A servo motor is bolted through slots in an 8 mm aluminium plate and must slide sideways to tension its belt. We need the piece on the far side of that plate that receives its screws and draws the motor along. Datum: motor axis.

Four M5 motor screws arrive at 24.75 each way from the axis and reach 5 beyond the plate. Two slots, 5.2 high, lie 33.5 above the axis, 24.75 either side; use them to keep your part level. The 37 mm pulley must pass through when the motor is fitted. An M4 tension screw comes from the outer side at axis height, 3 off the plate's face, and pulls 200 N. Its anchor stands 32 from the axis, and the motor moves up to 1.5 toward it.

The belt runs 8.5 off the plate's face. A cover leaves 30.5 below the axis and 41.5 above. 600 a year.

Only 5 mm of each motor screw is left to grip, one diameter of an M5. Steel holds that safely, so the part is 6 mm S235 plate: laser-cut, then tapped in a jig and zinc plated. The two pin holes are reamed in the jig after plating, because the zinc would close them by more than their H6 tolerance of 0.008 mm.

The 6 mm thickness puts the M4 tension thread at mid-thickness, exactly 3 mm off the face, with 1 mm of steel on each side of it. It also leaves 2.5 mm to the belt.

The central hole is 40 mm, so the pulley passes with about 1.5 mm all round. At 60 mm wide, the plate keeps 10 mm beside that hole, all of it thread for the tension screw, and still clears the anchor by 0.5 mm at full travel.

The plate reaches 40 mm above the axis to hold two pressed 5 mm pins. They run in the slots with 0.2 mm of play and keep the plate level while the motor screws are loose. Below the axis it ends at 29.5 mm.

The part in build123d (millimetres):

```python
"""Motor slide plate. Nut plate behind the slotted aluminium plate; origin on the motor's axis, in the face that lies on that plate."""

import math
from build123d import *

def both(x, others):
    """Places to the left and right of the centre plane."""
    return [(side * x, v) for side in (-1, 1) for v in others]


def square(half, u=0, v=0):
    """The corners of a square hole pattern."""
    return [(u + a * half, v + b * half) for a, b in ((-1, -1), (1, -1), (1, 1), (-1, 1))]


AXIS_Z = 33  # height of the motor's axis; GUIDE_Z and SLIDE_Z are heights from the same level
DOWEL_D = 5
DOWEL_PRESS_D = DOWEL_D - 0.02  # H6: 0.016 to 0.032 tight on an m6 pin
GUIDE_Z = 66.5
SLIDE_W, SLIDE_Z, SLIDE_T, SLIDE_HOLE = 60, (3.5, 73), 6, 40
MOTOR_PCD = 70
MOTOR_BOLT = MOTOR_PCD / 2 * math.cos(math.radians(45))
DOWN = (Align.CENTER, Align.CENTER, Align.MAX)
FACING = {"+Z": (0, 0, 0), "-Z": (180, 0, 0), "+Y": (-90, 0, 0), "-Y": (90, 0, 0), "+X": (0, 90, 0)}


def at(x, y, z, facing="+Z"):
    """A place whose z axis faces that way."""
    return Location((x, y, z), FACING[facing])


def on(facing, level, places):
    """Places on a face: level is its coordinate, and each place gives the other two."""
    k = "XYZ".index(facing[1])
    return [at(*p[:k], level, *p[k:], facing) for p in places]


def mirrored(half):
    """A whole section from its right half, counter-clockwise."""
    return half + [(-c[0], *c[1:]) for c in reversed(half)]


def outline(corners, plane=Plane.XZ):
    """A sketch through corners (u, v) or (u, v, radius)."""
    with BuildSketch(plane) as sketch:
        Polygon(*[c[:2] for c in corners], align=None)
        for r in sorted({c[2] for c in corners if len(c) > 2}):
            fillet([v for v in sketch.vertices() if any(c[2:] == (r,) and math.dist(c[:2], (v.X, v.Y)) < 1e-6 for c in corners)], r)
    return sketch.sketch


def bored(places, d, depth):
    """Plain holes and counterbores."""
    with Locations(*places):
        Cylinder(d / 2, depth, align=DOWN, mode=Mode.SUBTRACT)


def slide_plate_outline():
    return mirrored([(SLIDE_W / 2, z - AXIS_Z, 4) for z in SLIDE_Z])


with BuildPart() as plate:
    extrude(outline(slide_plate_outline()), SLIDE_T, dir=(0, 1, 0))
    bored(on("-Y", 0, [(0, 0)]), SLIDE_HOLE, SLIDE_T)
    bored(on("-Y", 0, square(MOTOR_BOLT)), 5, SLIDE_T)
    bored(on("-Y", 0, both(MOTOR_BOLT, [GUIDE_Z - AXIS_Z])), DOWEL_PRESS_D, SLIDE_T)
    bored(on("+X", SLIDE_W / 2, [(SLIDE_T / 2, 0)]), 4, SLIDE_W / 2)

result = plate.part
```
